- Slows a 3,000 rpm motor shaft 4:1 inside a small gearbox.
- It meshes with a hardened pinion of 21 teeth, module 1.25, profile shift 0.3, whose centre is 66 mm away.
- Along the shaft, from the tyre's middle plane: pinion teeth from 50 to 64 mm, case walls at 47 and 67 mm. The case leaves 57 mm of radius.
- Shaft: 16 mm seat from 48 to 60 mm, ground to 16.01 mm, with a 5 mm key from 49.5 to 65.5 mm. A bearing ring ends at 48 mm and support washers start at 66 mm.
- Worst torque: 8 Nm at the pinion, as a brake drops.
- Runs in grease, in both directions. Yearly need: 600.

Four times 21 gives 84 teeth. Without a shift of its own, the gear meets the shifted pinion at 66 mm. It is 107.5 mm across, which leaves 3.2 mm to the case.

The brake's 8 Nm makes 610 N at the teeth, or 51 N per mm over a 12 mm face. The face lies 1 mm inside the pinion's at each end, so small axial errors don't shorten the contact. The pinion is hard, so this gear is case hardened too: 16MnCr5, turned, broached and hobbed, with the bore ground afterwards.

The hub is 18 mm long and fills the space between bearing ring and washers, which fixes the gear axially. Its ends taper to 24 and 28 mm across. The bore is 15.99 mm for a press fit on the 16.01 mm seat, and a through keyway takes the key. The web is plain and solid.

CAD program (CadQuery, mm):

```python
"""First gear."""

from math import acos, atan2, cos, degrees, hypot, pi, radians, sin, tan
import cadquery as cq


def polar(radius, angle):
    return (radius * cos(radians(angle)), radius * sin(radians(angle)))


def tip_radius(gear):
    return gear["module"] * (gear["teeth"] / 2 + 1 + gear["shift"])


KEYWAY = {4: (2.5, 1.8), 5: (3, 2.3), 6: (3.5, 2.8)}  # DIN 6885: depth in the shaft, in the hub
TIGHT = 0.005
LEAD, EDGE = 0.5, 1  # lead-in chamfers; outer edges
FIRST_TEETH = dict(module=1.25, teeth=84, shift=0, backlash=0.08)
PRESSURE_ANGLE, HOB_NOSE = 20, 0.3
COUNTER_RACE = (17, 22, 16)
COUNTER_RACE_Z = 32
COUNTER_KEY = (5, 16, 49.5)
FIRST_HUB_Z, FIRST_HUB_R, FIRST_Z = (COUNTER_RACE_Z + COUNTER_RACE[2], 66), 16, (51, 63)
FIRST_BORE = 16
FIRST_SEAT_R = FIRST_BORE / 2 + TIGHT
FIRST_BORE_R = FIRST_SEAT_R - 0.01
FIRST_PROFILE = [(FIRST_BORE_R, FIRST_HUB_Z[0], LEAD), (12, FIRST_HUB_Z[0]), (FIRST_HUB_R, FIRST_Z[0]), (tip_radius(FIRST_TEETH), FIRST_Z[0], LEAD),
                 (tip_radius(FIRST_TEETH), FIRST_Z[1], LEAD), (FIRST_HUB_R, FIRST_Z[1]), (14, FIRST_HUB_Z[1]), (FIRST_BORE_R, FIRST_HUB_Z[1], LEAD)]


def corners(profile):
    """A profile with its chamfers cut."""
    points = []
    for before, (r, z, *size), after in zip(profile[-1:] + profile, profile, profile[1:] + profile[:1]):
        if not size:
            points.append((r, z))
            continue
        for other in (before, after):
            share = size[0] / hypot(other[0] - r, other[1] - z)
            points.append((r + (other[0] - r) * share, z + (other[1] - z) * share))
    return points


def keyway(diameter, width, start, end):
    """A DIN 6885 keyway through a hub, on its +x side."""
    return cq.Workplane("XY", origin=(0, 0, start)).box(
        diameter / 2 + KEYWAY[width][1], width, end - start, centered=(False, True, False)
    )


def flank(gear, tip, nose):
    """(radius, angle from the tooth's middle) up one flank: the root that a rack with that nose radius generates, then the involute."""
    module, pressure = gear["module"], radians(PRESSURE_ANGLE)
    pitch_r, half = module * gear["teeth"] / 2, (module * (pi / 2 + 2 * gear["shift"] * tan(pressure)) - gear["backlash"]) / 2
    base, depth = pitch_r * cos(pressure), module * (1.25 - gear["shift"]) - nose
    points = []
    for normal in (pi / 2, pi / 4, pressure):
        x, y = depth / tan(normal) + nose * cos(normal), pitch_r - depth - nose * sin(normal)
        points.append((hypot(x, y), degrees((depth / tan(normal) + half + depth * tan(pressure) + nose / cos(pressure)) / pitch_r - atan2(x, y))))
    for r in [points[-1][0] + (tip - points[-1][0]) * share for share in (0.12, 0.33, 0.65, 1)]:
        points.append((r, degrees(half / pitch_r + tan(pressure) - pressure - tan(acos(base / r)) + acos(base / r))))
    return points


def gear_outline(gear, tip, z):
    """Involute teeth out to that radius, the first on +x, drawn at height z."""
    side, step = flank(gear, tip, HOB_NOSE * gear["module"]), 360 / gear["teeth"]
    root, foot = side[0]
    outline = cq.Workplane("XY", origin=(0, 0, z)).moveTo(*polar(root, -foot))
    for k in range(gear["teeth"]):
        middle = k * step
        up = [polar(r, middle - angle) for r, angle in side]
        down = [polar(r, middle + angle) for r, angle in reversed(side)]
        for i in range(1, len(up), 2):
            outline = outline.threePointArc(up[i], up[i + 1])
        outline = outline.lineTo(*down[0])
        for i in range(1, len(down), 2):
            outline = outline.threePointArc(down[i], down[i + 1])
        outline = outline.lineTo(*polar(root, middle + step - foot))
    return outline.close()


def teeth(gear, profile):
    """The toothed bar that cuts the teeth in a blank of that profile."""
    ends = [corner[1] for corner in profile]
    outline = gear_outline(gear, tip_radius(gear) + 0.2, min(ends) - EDGE)
    return outline.extrude(max(ends) - min(ends) + 2 * EDGE)


result = (
    cq.Workplane("XZ")
    .polyline(corners(FIRST_PROFILE))
    .close()
    .revolve(360, (0, 0, 0), (0, 1, 0))
    .cut(keyway(FIRST_BORE, COUNTER_KEY[0], *FIRST_HUB_Z))
    .intersect(teeth(FIRST_TEETH, FIRST_PROFILE))
)
```
